Job: hold two live charging strips on the back of a mobile robot, insulated from each other and from the chassis. 200 a year.

Take the middle between the strips as datum. They are brass, 100 x 12 x 6, lie level and are 22 apart, centre to centre. Each has three M4 threads from behind, at its middle and 35 to either side. The outer two are for holding it. On the middle one a metal sleeve of 8 mm diameter and 10 length must bear directly on the strip, so that the cable joint has no plastic in it.

Two steel chassis tabs behind have M4 threads 70 to each side; their inner edges are 60 from the datum. The opening in the cover is 164 wide. Above, a door begins 28 up; the cover ends 28 below. The dock can push with 291 N, when both drive wheels press the robot against it at their peak of 12 N m, on a radius of 82.5. The strips carry 29.2 V and 5 A.

The part is an insulating plate that must also take the docking push. Acetal insulates, is tough and hardly takes up water from wet cleaning. Everything on it is a straight hole, so it is laser cut from 6 mm sheet.

It measures 162 x 54, which leaves 1 mm at each side of the opening and 1 mm below the door. Four 4.5 holes take the strips' outer screws. Two 10 mm holes let the 8 mm sleeves pass with 1 mm all round, so the cable joint clamps metal on metal and can't loosen as plastic creeps.

Holes of 5.5 at 70 to each side meet the tabs. The push bends the plate between them: 291 x 120 / 4 = 8.7 N m. The weakest section runs through both sleeve holes, 34 wide, and sees 43 MPa even without help from the brass. Acetal yields at about 65.

CAD program (OpenSCAD, mm):

```openscad
// Strip block.

$fn = 96;

SIDES = [-1, 1];

CLEAR_4 = 4.5;
WIDE_4 = 5.5;  // in plastic covers and across folds
STRIP_GAP = 22;
STRIP_PITCH = 70;
STRIP_BLOCK = [162, 54, 6];
STRIP_BLOCK_Y = 70;
SLEEVE_HOLE = 10;

// Each [x, y] below the middle, then above it; y runs up.
function both(points) = [for (p = points, side = SIDES) [p[0], side * p[1]]];

// The four holes of a rectangular pattern.
function grid(centre, along, across) =
    [for (i = SIDES, j = SIDES) centre + [i * along / 2, j * across / 2]];

STRIP_SCREWS = grid([0, 0], STRIP_PITCH, STRIP_GAP);
STRIP_MIDDLES = both([[0, STRIP_GAP / 2]]);

module circles(points, d) {
    for (p = points)
        translate(p) circle(d = d);
}

module block() {
    linear_extrude(STRIP_BLOCK[2])
        difference() {
            offset(r = 3) offset(delta = -3)
                square([STRIP_BLOCK[0], STRIP_BLOCK[1]], center = true);
            circles(STRIP_SCREWS, CLEAR_4);
            circles(STRIP_MIDDLES, SLEEVE_HOLE);
            circles([for (i = SIDES) [i * STRIP_BLOCK_Y, 0]], WIDE_4);
        }
}

block();
```
